A robot's elbow and forearm meet at a rolling joint. Eight screws round the end of the elbow hold that joint and need a pale blue trim that hides them.

- Datum: the elbow's end face. A round bed 84 mm in diameter runs from this face 10.4 mm back to a shoulder.
- The screw heads lie flush in the bed. They are M3 countersunk, with 2 mm hexagon sockets, and their middles lie 6 mm back from the end face, at 33° and 57° in each quarter turn.
- Behind the shoulder the limb is 86 mm across. The forearm, also 86 mm, turns 1 mm beyond the end face at up to 180 deg/s and must not be touched.
- The trim goes on after the forearm is fitted, so it cannot be slid over an end.
- Service staff take it off by hand to reach the screws, and use it again.
- It may stand up to 1 mm above the limb.
- It carries only itself. 80 a year, indoors.

Since no limb end is free, the ring has to open sideways. It is a band 10 mm wide and 1.3 mm thick, with a 0.6 mm slit. Even straightened out completely, its skin would stretch by only 0.65 / 42.5 = 1.5 %, which PETG bears.

Its shape keeps it round the bed, and no glue or screw blocks the way to the joint's screws. In place it stands 0.3 mm above the limb.

Its spring alone, though, would not keep it from sliding along the limb. The inside is printed at 83.8 mm for the 84 mm bed, which bends the PETG (2000 MPa) by only 2000 x 1.8 x 0.1 / 42.5² = 0.2 N mm. That presses it on the bed with about 0.2 / 42.5 = 0.005 N where it touches, and it weighs 4.4 g, or 0.043 N. When the forearm points down, a plain ring would slide 1.2 mm and rub on it.

So four pegs on its inside go into the sockets of four screws: the two beside the slit, and the two opposite. A hold at one spot would not do, because the ring would tip about it and still touch the forearm. The slit goes midway between two screws that stand 66° apart, and the pegs then meet their sockets. Staff peel the ring off from the slit, and use it again as it is. Back to front it doesn't go into the bed.

Each peg is 0.9 mm long, for a socket at least 1.1 mm deep, and 1.2 mm thick, for one 2 mm wide. A thicker one could jam: the bed opens the ring by 0.2 mm, which puts the pegs beside the slit 3.14 x 0.2 x 147 / 360 = 0.26 mm off the middle of their sockets. The play is 0.4 mm, or 0.5 mm toward a socket's corner. The pegs stand 23 mm to each side of the ring's middle. If one side of the ring tips back 0.2 mm to the shoulder, the other comes forward by at most 0.5 + 0.7 x 20 / 66 = 0.7 mm, which leaves 0.5 mm to the forearm.

It is put on 0.2 mm back from the end face, clear of the turning forearm, and 0.2 mm from the shoulder. The pegs keep it there, within their play.

I print it standing on its edge, without supports; the pegs stand out too little to need any. The strands then run round the hoop, in the direction in which it is bent, and the layers are not pulled apart. Blue filament saves painting.

The model, in FreeCAD:

```python
"""Blue ring. Slit, so that it opens over the elbow's end. It is a little closer than its bed, but its spring is too weak to keep it off the forearm: four pegs in the screws' sockets do that."""

import FreeCAD as App
import Part
from FreeCAD import Vector

FORE_R = 43
RING_W, RING_T = 10, 1.2  # the blue ring's width, and how far its inside lies below FORE_R + 0.1; the band itself is 1.3 thick
PEG_D, PEG_L, PEG_BACK, PEG_TURNS = 1.2, 0.9, 6, (57, 123, 237, 303)  # the pegs, 6 back from the end face: two beside the slit and two opposite; thin, because the ring opens a little on its bed


def ring(inner, outer, low, high):
    """By its diameters, along z."""
    base = Vector(0, 0, low)
    return Part.makeCylinder(outer / 2, high - low, base).cut(Part.makeCylinder(inner / 2, high - low, base))


band = ring(2 * (FORE_R + 0.1 - RING_T), 2 * FORE_R + 0.4, -RING_W - 0.2, -0.2)
band = band.cut(Part.makeBox(0.6, 10, 40, Vector(-0.3, FORE_R - 5, -20)))

peg_length = PEG_L + RING_T - 0.1
peg = Part.makeCylinder(PEG_D / 2, peg_length, Vector(FORE_R - peg_length, 0, -PEG_BACK), Vector(1, 0, 0))
band = band.fuse([peg.rotated(Vector(0, 0, 0), Vector(0, 0, 1), turn) for turn in PEG_TURNS])  # each is rooted in the band and points inward

result = band
Part.show(result)
```
